The curved front of a door must keep chips and coolant off parked tool tapers. Heights are from the guard's lower rim, radii from the door's pivot axis.

- Guard: a drum 400 mm across with a mouth 140 mm wide toward the spindle. The door swings 56 degrees round its outside without touching.
- Door plate, which carries this part: 2 mm stainless sheet, top face at 159.25 mm, outer edge an arc of 203 mm radius, 156 mm wide across the mouth.
- Tapers behind it: from 74.5 to 123 mm high, with pull studs up to 146 mm.
- The parked spindle's axis is 360 mm from the pivot, and nothing may come within 140 mm of it, so the limit is a radius of 220 mm.
- A light spring (11 N when shut) closes the door, so weight matters.
- 300 pieces a year.

This is a shield without a structural load, so it is 1.5 mm 304 sheet: a laser-cut rectangle, rolled to one radius and welded to the door plate. Stainless needs no paint that chips could wear off. The piece weighs about 16.1 x 12.9 x 0.15 cm x 7.9 g/cm³ = 0.25 kg, which suits the weak spring.

The inside radius is 203 mm, so the plate's edge fits against it, and 3 mm remain to the guard for errors in rolling and pivot play. Outside it reaches 204.5 mm, well within the 220 mm allowed.

Its ends stand 156 mm apart and lap the mouth by 8 mm on each side, so spray has no straight way past the edges to the tapers. The upper edge is level with the plate's top face. The lower edge is 30 mm above the rim, 44.5 mm below the wide end of the tapers; below that the mouth stays open.

CAD program (FreeCAD, mm):

```python
"""Door skirt. Origin on the door's pivot axis at the skirt's lower edge, 30 mm above the guard's lower rim; the spindle stands at -x."""

import math
import FreeCAD as App
import Part
from FreeCAD import Vector

SHEET, STOUT_SHEET = 1.5, 2  # this skirt; door plate
GUARD_H = 155
DOOR_R, DOOR_W, DOOR_LOW = 203, 156, 30  # inside of its skirt, width, lower edge
DOOR_RING_T = 2
DOOR_PLAY = 0.25
DOOR_Z = GUARD_H + DOOR_RING_T + DOOR_PLAY
DOOR_TOP = DOOR_Z + STOUT_SHEET


def rolled(inner_r, height, start, arc):
    sector = Part.makeCylinder(inner_r + SHEET, height, Vector(0, 0, 0), Vector(0, 0, 1), arc)
    shell = sector.cut(Part.makeCylinder(inner_r, height))
    return shell.rotated(Vector(0, 0, 0), Vector(0, 0, 1), start)


half = math.degrees(math.asin(DOOR_W / 2 / DOOR_R))

result = rolled(DOOR_R, DOOR_TOP - DOOR_LOW, 180 - half, 2 * half)
Part.show(result)
```
